This part closes the lower end of a round vacuum valve body and carries the fixed face that a moving disc shuts against. Heights are from its underside, on the body's axis.

- The body tube above is 140 mm outside and 135 mm inside. Its end stands at 3 mm.
- The port tube below is 104 mm outside and 99 mm inside. Its end stands at 2 mm. The 99 mm bore must stay clear.
- The sealing face is flat, at 10 mm. The disc is 115 mm across and carries a rubber ring centred on 105 mm. Metal contact limits the ring's squeeze.
- The disc presses down with up to 2.6 kN.
- Both tube joints must be permanent and tight to 1e-9 mbar l/s, with no trapped gas.
- Mildly reactive gas, 1e-8 mbar to 2 bar absolute, up to 80 °C.
- 1,500 a year.

Permanent joints at this leak rate mean welding, from inside or with full penetration so that no gap traps gas. I choose 316L, which welds cleanly and resists the gas. Every surface is round about one axis, so the part is turned.

A 134.8 mm spigot centres the body tube with 0.2 mm of play, and a 3 mm rim lies under the tube's end. The rim's lower outside edge is rounded to 2.5 mm. Below, a socket 104.2 mm wide and 2 mm deep takes the port tube against a shoulder, and the 99 mm bore runs straight through.

The plate is 5 mm thick. The sealing face stands on a ring that rises another 5 mm, which keeps it clear of both welds. The ring runs from 99 to 119 mm, so inside its edge chamfers it is flat to 1.5 mm past the disc's edge. Its section is 3,400 mm², so 2.6 kN loads it to less than 1 MPa. Welding will distort the face, so its last cut is taken on the finished body.

The part in build123d (millimetres):

```python
"""Floor. The top of its raised ring is the valve seat, which is turned after welding, in one set-up with the top flange."""

from build123d import *

EDGE = 0.5  # chamfer on machined edges
WELD_PLAY = 0.2  # on the diameter of a weld socket
WALL = 2.5
NECK_D, SHELL_D = 104, 140
BORE, SHELL_BORE = NECK_D - 2 * WALL, SHELL_D - 2 * WALL
FLOOR_ROUND = 3
FLOOR_T, SEAT_D, SEAT_H = 5, 119, 10  # the seat stands clear of the welds
SOCKET_DEPTH = 2


def half_section(*corners):
    """Sketch to revolve about Z, from corners (diameter, z) or (diameter, z, chamfer)."""
    with BuildSketch() as section:
        Polygon(*[(d / 2, z) for d, z, *_ in corners], align=None)
        for d, z, size in (corner for corner in corners if len(corner) == 3):
            chamfer(section.vertices().sort_by_distance((d / 2, z, 0))[0], size)
    return Plane.XZ * section.face()


socket, spigot = NECK_D + WELD_PLAY, SHELL_BORE - WELD_PLAY
with BuildPart() as floor:
    revolve(half_section((socket, 0), (SHELL_D, 0), (SHELL_D, FLOOR_ROUND), (spigot, FLOOR_ROUND), (spigot, FLOOR_T, EDGE), (SEAT_D, FLOOR_T),
                         (SEAT_D, SEAT_H, EDGE), (BORE, SEAT_H, EDGE), (BORE, SOCKET_DEPTH), (socket, SOCKET_DEPTH)))
    fillet(floor.edges().filter_by(GeomType.CIRCLE).group_by(Axis.Z)[0].sort_by(SortBy.RADIUS)[-1], WALL)

result = floor.part
```
